- Needed: 600,000 a year, for a folding crate used in damp rooms.
- Job: a side wall that folds inward, and holds the neighbouring end walls upright at both corners.
- Datum: middle of the hinge axis; x along it, y up the wall, z outward, in mm.
- Base axles: 2.5 thick, centred at x ±45.5, 16.4 free length. Rail top: y 3.2.
- Base stops, up to y 5.8, inner faces at z −1.3: |x| below 14 and 64–69.4.
- Base ends at |x| 71. Folded, the wall rests on a ledge at z −4.5, |x| 68.3–69.7, y above 31.8; the opposite wall starts beyond y 45.3.
- End wall, upright: edge z −4.8, outer face |x| 71.4. Its sprung catch: |x| 67.2–67.6, y 29.3–32.8, to z −3.6. Its rigid lug fills z −11 to −9.3, y 22.5–32, out to |x| 73.7.
- Loads: 30 N upward; outward pushes at the top.
- The moulder has no moving cores.

The wall has to hinge, stop upright and lock two corners, all without moving cores. I mould it flat in polypropylene, which lets the clips spring over the axles.

Two clips, 16 mm long, open toward the inner face. When the wall stands, the jaw is under the axle and takes the upward pull, 15 N each. A window over each barb lets steel form it.

The bottom edge is recessed in the middle and stepped at the ends to pass the base's stops. Lips there meet them at z −1.3.

A 1 mm flange at each end wraps the corner outside the base. The end wall's lug enters its window and bears on a 1.5 mm bar, so the wall can't spread. A ramp holds the catch, and a boss rests on the ledge when folded.

The panel is 1.2 mm thick in a 6 mm frame, with 16 slots to save plastic. Its top at y 42.8 stays 2.5 mm clear of the opposite wall's side.

The model, in FreeCAD:

```python
"""Long wall."""

import FreeCAD as App
import Part
from FreeCAD import Vector
from math import radians, sqrt, tan

RIB, EDGE_R, INSIDE_R, SLOT_W, SLOT_PITCH = 0.9, 0.3, 0.5, 3, 6.9
WALL = 1.2
BAND_WALL = 1.5
DRAFT = 0.5
SHUT_OFF = 3
PLAY = 0.15
LAP = RIB / 2  # how far a feature reaches into the one that carries it
STOP_X = 44
LUG_Y = 66.7
LUG_L = 5.5
LONG_X = 45.3
LONG_R = 3
LONG_KNUCKLE = 16
LONG_PITCH = 91
LONG_AXLE = 2.5
LONG_WINDOW = 6.2
NECK_Y = 2.9
KNUCKLE_R = 0.8
AXLE_PLAY = 0.1
BARB = 0.4
BARB_LEAD = 30
HEEL_R = 1.6
LENGTH, LONG_TOP, LONG_EDGE, LONG_BAND = 145, 42.8, 4.4, 5
RECESS_L, STEP_X, STEP_Y = 30, 62.3, 6.4
POST_X, WINDOW_X, WINDOW_Y0, WINDOW_Y1 = 58.8, 66.6, 21.3, 33.3
WINDOW_Y = (WINDOW_Y0 + WINDOW_Y1) / 2
LONG_SLOTS, LONG_SLOT_L, LONG_SLOT_Y = 16, 28, 22.4
BUMP_X, BUMP_R = 58.7, 1.1
SUNK_Y, SUNK_W, PEEP_L, PEEP_W, PEEP_PITCH = 37.9, 3.7, 1.2, 1, 2.5
POST_R = 4.5
FLANGE_T = 1
FLANGE_REACH = 9.7
BAR_W = 1.5
BAR_L = 11
BUMP_T = 1
BOSS_H, RAMP_L, RAMP_LAND, RAMP_BACK = 1.5, 4.5, 0.5, 0.3
FLANGE_X, BAR_TOP, LIP_T = LENGTH / 2 - FLANGE_T, BAR_W - LONG_R - FLANGE_REACH, STOP_X - LONG_X + LONG_R
TIE_PLAY = 0.5
CATCH_L = 3.5


def corners(x0, x1, y0, y1):
    return (x0, y0), (x1, y0), (x1, y1), (x0, y1)


def polygon(*points):
    """A flat face with these corners."""
    return Part.Face(Part.makePolygon([*points, points[0]]))


def outline(z, radius, points, inset=0):
    """A counterclockwise wire with rounded right-angled corners, moved inward by inset."""
    points = [Vector(x, y, z) for x, y in points]
    arcs = []
    for before, point, after in zip(points[-1:] + points[:-1], points, points[1:] + points[:1]):
        a = Vector(0, 0, 1).cross((point - before).normalize())
        b = Vector(0, 0, 1).cross((after - point).normalize())
        turn = a.cross(b).z  # 1 at an outer corner, -1 at an inner one
        centre = point + (a + b) * (radius * turn)
        reach = radius * turn - inset
        arcs.append(Part.Arc(centre - a * reach, centre - (a + b).normalize() * reach, centre - b * reach))
    edges = []
    for arc, following in zip(arcs, arcs[1:] + arcs[:1]):
        edges += [arc.toShape(), Part.LineSegment(arc.EndPoint, following.StartPoint).toShape()]
    return Part.Wire(edges)


def prism(z, height, radius, *points):
    """A drafted prism with rounded corners, up or down from z."""
    inset = abs(height) * tan(radians(DRAFT))
    return Part.makeLoft(
        [outline(z, radius, points), outline(z + height, radius, points, inset)], True, True
    )


def slot(z, radius, start, finish):
    """A wire round a slot, given the centres of its ends."""
    a, b = Vector(*start, z), Vector(*finish, z)
    along = (b - a).normalize() * radius
    side = Vector(0, 0, 1).cross(along)
    return Part.Wire([
        Part.LineSegment(a - side, b - side).toShape(),
        Part.Arc(b - side, b + along, b + side).toShape(),
        Part.LineSegment(b + side, a + side).toShape(),
        Part.Arc(a + side, a - along, a - side).toShape(),
    ])


def slot_prism(z, height, radius, start, finish):
    """A drafted slot, up or down from z."""
    tip_r = radius - abs(height) * tan(radians(DRAFT))
    return Part.makeLoft(
        [slot(z, radius, start, finish), slot(z + height, tip_r, start, finish)], True, True
    )


def round_edges(shape, z, radius):
    """Fillet the edges that lie at height z."""
    return shape.makeFillet(radius, [e for e in shape.Edges if abs(e.CenterOfMass.z - z) < 1e-4])


def pair(shape):
    """A shape and its twin on the other side of the Y axis."""
    return [shape, shape.mirror(Vector(0, 0, 0), Vector(1, 0, 0))]


def ridges(y, length, *profile):
    """A ridge along Y with this XZ profile, centred at y, and its twin."""
    face = polygon(*[Vector(x, y - length / 2, z) for x, z in profile])
    return pair(face.extrude(Vector(0, length, 0)))


def barb_depth(axle):
    """How far under the axis the barb's ledge lies: its edge is on the bore."""
    return sqrt((axle / 2 + AXLE_PLAY) ** 2 - (axle / 2 - BARB) ** 2)


def knuckle(length, axle, window, back, inner, edge, back_r, heel_r):
    """A clip on a neck of three ribs, open toward the wall's inner face. Its jaw springs aside to let the axle past the barb.
    On a standing wall the jaw carries the base, and the closed back takes a push inward."""
    bore, tip, ledge = axle / 2 + AXLE_PLAY, axle / 2 - BARB, barb_depth(axle)
    half = prism(0, back, KNUCKLE_R, *corners(-length / 2, length / 2, -back, edge + 2 * KNUCKLE_R))
    body = half.fuse(half.mirror(Vector(0, 0, 0), Vector(0, 0, 1)))
    profile = Part.makeBox(2 * length, back + edge + LAP, inner + back, Vector(-length, -back, -inner))
    for z, radius in ((-inner, heel_r), (back, back_r)):
        middle = Vector(0, -back, z)
        profile = profile.makeFillet(
            radius, [e for e in profile.Edges if e.CenterOfMass.distanceToPoint(middle) < 1e-4]
        )
    a, b = Vector(-length, -bore, -inner), Vector(-length, -bore, 0)
    c, d = Vector(-length, bore, 0), Vector(-length, bore, -inner)
    keyhole = Part.Face(Part.Wire([
        Part.LineSegment(a, b).toShape(),
        Part.Arc(b, Vector(-length, 0, bore), c).toShape(),
        Part.LineSegment(c, d).toShape(),
        Part.LineSegment(d, a).toShape(),
    ])).extrude(Vector(2 * length, 0, 0))
    body = body.common(profile.cut(keyhole))

    # The barb is formed through the window over it
    rims = []
    for z in (0, back):
        spread = z * tan(radians(SHUT_OFF))
        rim = corners(-window / 2 - spread, window / 2 + spread, -bore - spread, bore + spread)
        rims.append(Part.makePolygon([Vector(x, y, z) for x, y in (*rim, rim[0])]))
    body = body.cut(Part.makeLoft(rims, True, True))
    lead = (inner - ledge - EDGE_R) * tan(radians(BARB_LEAD))
    barb = polygon(*[
        Vector(LAP - window / 2, y, z)
        for y, z in (
            (tip, -ledge), (tip, -ledge - EDGE_R), (tip + lead, -inner), (NECK_Y, -inner), (NECK_Y, -ledge)
        )
    ]).extrude(Vector(window - 2 * LAP, 0, 0))
    neck = prism(back, -(back + inner - WALL), EDGE_R, *corners(WALL / 2, length / 2 - WALL, NECK_Y, edge))
    return body.fuse(barb).cut(pair(neck))


end, inner, depth = LENGTH / 2, -LONG_R, 2 * LONG_R - WALL

# Panel with its recess, stepped and rounded ends, and the bumps that bear on the rail under load
wall = prism(
    inner, 2 * LONG_R, INSIDE_R,
    (-STEP_X, LONG_EDGE), (-RECESS_L / 2, LONG_EDGE), (-RECESS_L / 2, STEP_Y),
    (RECESS_L / 2, STEP_Y), (RECESS_L / 2, LONG_EDGE), (STEP_X, LONG_EDGE),
    (STEP_X, STEP_Y), (end, STEP_Y), (end, LONG_TOP),
    (-end, LONG_TOP), (-end, STEP_Y), (-STEP_X, STEP_Y),
)
envelope = Part.makeBox(2 * (end + PLAY), LONG_TOP, 2 * LONG_R + PLAY, Vector(-end - PLAY, 0, inner))
envelope = envelope.makeFillet(
    POST_R, [e for e in envelope.Edges if e.CenterOfMass.z > LONG_R and abs(e.CenterOfMass.x) > end]
)
wall = wall.common(envelope)

# A cone backs each bump and clears the rail's corner
bump = polygon(*[
    Vector(BUMP_X, LONG_EDGE + r, z)
    for r, z in ((0, 0), (EDGE_R, 0), (BUMP_R, LONG_R - BUMP_T), (BUMP_R, LONG_R), (0, LONG_R))
]).revolve(Vector(BUMP_X, LONG_EDGE, 0), Vector(0, 0, 1), 360)
wall = wall.fuse(pair(bump)).removeSplitter()

# Field and the cells of the posts, between ribs, and the latch windows
foot, step, notch = LONG_EDGE + WALL, STEP_Y + WALL, RECESS_L / 2 + WALL
field = prism(
    LONG_R, -depth, INSIDE_R,
    (-POST_X, foot), (-notch, foot), (-notch, step), (notch, step), (notch, foot), (POST_X, foot),
    (POST_X, LONG_TOP - LONG_BAND), (-POST_X, LONG_TOP - LONG_BAND),
)
wall = wall.cut(round_edges(field, LONG_R - depth, EDGE_R))
post_x, cell_end = POST_X + RIB, end + WALL
for cell in (
    (
        (post_x, foot), (STEP_X - WALL, foot), (STEP_X - WALL, step),
        (cell_end, step), (cell_end, WINDOW_Y0 - RIB), (post_x, WINDOW_Y0 - RIB),
    ),
    corners(post_x, WINDOW_X - RIB, WINDOW_Y0, WINDOW_Y1),
    corners(post_x, WINDOW_X - RIB, WINDOW_Y1 + RIB, LONG_TOP - RIB),
    corners(WINDOW_X, cell_end, WINDOW_Y1 + RIB, LONG_TOP - RIB),
):
    pocket = round_edges(prism(LONG_R, -depth, INSIDE_R, *cell), LONG_R - depth, EDGE_R)
    wall = wall.cut(pair(pocket))
window = prism(LONG_R, -2 * LONG_R, INSIDE_R, *corners(WINDOW_X, cell_end, WINDOW_Y0, WINDOW_Y1))
wall = wall.cut(pair(window))
wall = round_edges(wall, LONG_R, EDGE_R)

# Lips at the bottom of the recess and the steps meet the rail's rib and lugs, and stop the wall upright
lip_w = STEP_Y + LAP - LONG_EDGE
wall = wall.fuse(
    Part.makeBox(RECESS_L + 2 * LAP, lip_w, LIP_T, Vector(-RECESS_L / 2 - LAP, LONG_EDGE, inner))
)
lip_x = STEP_X - LAP
wall = wall.fuse(
    pair(Part.makeBox(LUG_Y + LUG_L / 2 - lip_x, lip_w, LIP_T, Vector(lip_x, LONG_EDGE, inner)))
)

# Slots
slot_reach = (LONG_SLOT_L - SLOT_W) / 2
slots = []
for i in range(LONG_SLOTS):
    x = (i - (LONG_SLOTS - 1) / 2) * SLOT_PITCH
    rim = slot(inner, SLOT_W / 2, (x, LONG_SLOT_Y - slot_reach), (x, LONG_SLOT_Y + slot_reach))
    slots.append(Part.Face(rim).extrude(Vector(0, 0, WALL)))
wall = wall.cut(slots)
slots_x = LONG_SLOTS * SLOT_PITCH / 2
rims = App.BoundBox(
    -slots_x, LONG_SLOT_Y - LONG_SLOT_L / 2, inner + WALL - 0.05,
    slots_x, LONG_SLOT_Y + LONG_SLOT_L / 2, inner + WALL + 0.05,
)
wall = wall.makeFillet(EDGE_R, [e for e in wall.Edges if rims.isInside(e.CenterOfMass)])

# Top band cored from the inside
core_y, core_r, core_h = LONG_TOP - LONG_BAND / 2, LONG_BAND / 2 - BAND_WALL, 2 * LONG_R - BAND_WALL
core = slot_prism(inner, core_h, core_r, (core_r - POST_X, core_y), (POST_X - core_r, core_y))
wall = wall.cut(round_edges(core, inner + core_h, INSIDE_R))

# Corner flanges, bosses that bear on the short walls, and ramps for their catches
flange_r = FLANGE_T / 2
flange = slot_prism(
    inner, -FLANGE_REACH, flange_r, (end - flange_r, STEP_Y + flange_r), (end - flange_r, LONG_TOP - flange_r)
)
wall = wall.fuse(pair(flange))
crest, boss_x, ramp_x = inner - BOSS_H, WINDOW_X - RIB, WINDOW_X - RAMP_BACK
wall = wall.fuse(
    ridges(SUNK_Y, SUNK_W + 2 * WALL,
           (boss_x - BOSS_H, inner), (boss_x, crest), (FLANGE_X + LAP, crest), (FLANGE_X + LAP, inner))
)
wall = wall.fuse(
    ridges(WINDOW_Y1 - TIE_PLAY - CATCH_L / 2, CATCH_L + 2 * TIE_PLAY,
           (WINDOW_X - RAMP_L, inner), (ramp_x - RAMP_LAND, crest), (ramp_x, crest), (WINDOW_X, inner))
)

# Latch windows down to their bars, sunk pockets and their small openings
spread = (inner - BAR_TOP) * tan(radians(SHUT_OFF))
gap = polygon(*[
    Vector(FLANGE_X - WALL, y, z)
    for y, z in (
        (WINDOW_Y - BAR_L / 2, BAR_TOP), (WINDOW_Y + BAR_L / 2, BAR_TOP),
        (WINDOW_Y + BAR_L / 2 + spread, inner), (WINDOW_Y - BAR_L / 2 - spread, inner),
    )
]).extrude(Vector(end + 2 * WALL - FLANGE_X, 0, 0))
wall = wall.cut(pair(gap))
sunk_x = WINDOW_X + LAP
wall = wall.cut(
    pair(Part.makeBox(FLANGE_X - sunk_x, SUNK_W, BOSS_H, Vector(sunk_x, SUNK_Y - SUNK_W / 2, crest + WALL)))
)
for y in (SUNK_Y - PEEP_PITCH / 2, SUNK_Y + PEEP_PITCH / 2):
    rim = outline(crest, EDGE_R, corners(FLANGE_X - PEEP_W, FLANGE_X, y - PEEP_L / 2, y + PEEP_L / 2))
    wall = wall.cut(pair(Part.Face(rim).extrude(Vector(0, 0, WALL))))

# Knuckles
clip = knuckle(LONG_KNUCKLE, LONG_AXLE, LONG_WINDOW, LONG_R, LONG_R, LONG_EDGE, EDGE_R, HEEL_R)
for x in (-LONG_PITCH / 2, LONG_PITCH / 2):
    wall = wall.fuse(clip.translated(Vector(x, 0, 0)))

result = wall.removeSplitter()
Part.show(result)
```
